- Closes the free end of a ball slide's fixed rail. It keeps the rail's rods in and stops the carriage at the end of its travel.
- Datum: centre of the rail's end face at its foot; x away from the rail, z up.
- Rail: 24 mm wide, 8 mm high. Loose 2 mm rods lie in both flanks, between 10 and 12 mm from the centreline.
- Seat: a flat ledge at z = 0, 5.8 mm deep in x, which may be tapped 5.5 mm deep.
- Stop: a 2 mm steel pin hangs from the carriage at y = −4.2, down to z = 2.5. A hand can drive it against the block with up to 83 N before the stand tips.
- The carriage passes right over the block. Its opening is 26 mm wide and 8.3 mm high.
- Must come off for access to the balls.
- Indoors, 15 to 35 °C; 600 a year at two per product.

A plain block does all three jobs: cover the rods, take the pin, and pass under the carriage.

At 25.4 × 8 mm it covers both rod pairs and clears the carriage's opening by 0.3 mm at the top and each side. Its 5.8 mm thickness fills the ledge.

Two M2 screws hold it, with their heads in counterbores 2.2 mm deep because the carriage runs over them. An M2.5 head needs a 4.8 mm counterbore, which would leave only 0.5 mm of wall each side; M2 leaves 0.85 mm.

The worst blow lands at the top edge and tips the block about its outer lower edge, 2.9 mm from the screws. Each screw then takes 83 × 8 / 2.9 / 2 = 114 N, or 114 / 2.07 = 55 MPa, which a steel screw carries easily.

It is milled from 6061-T6 bar, drilled, and black anodised to stand wiping.

The part in FreeCAD (millimetres):

```python
"""End block."""

import FreeCAD as App
import Part
from FreeCAD import Vector

CLEAR = {2: 2.4, 2.5: 2.9, 3: 3.4, 3.5: 3.7, 5: 5.5}
SINK = {2: (4.1, 2.2), 2.5: (4.8, 2.7), 3: (5.8, 3.2), 3.5: (6.2, 3.7)}  # counterbores: diameter, depth
PEDESTAL_L = 44.4
PEDESTAL_H = 8
BASE_L = 56
BRACKET_W = 25.4
BLOCK_T, BLOCK_SCREW_Y = (BASE_L - PEDESTAL_L) / 2, 9.5
SIDES = (-1, 1)


def block_holes(x, z):
    return [Vector(x, side * BLOCK_SCREW_Y, z) for side in SIDES]


BLOCK_HOLES = block_holes(BLOCK_T / 2, PEDESTAL_H)


def counterbore(shape, holes, d, depth):
    down = Vector(0, 0, -1)
    for hole in holes:
        shape = shape.cut(Part.makeCylinder(CLEAR[d] / 2, depth, hole, down))
        shape = shape.cut(Part.makeCylinder(SINK[d][0] / 2, SINK[d][1], hole, down))
    return shape


block = Part.makeBox(BLOCK_T, BRACKET_W, PEDESTAL_H, Vector(0, -BRACKET_W / 2, 0))
block = counterbore(block, BLOCK_HOLES, 2, PEDESTAL_H)

result = block
Part.show(result)
```
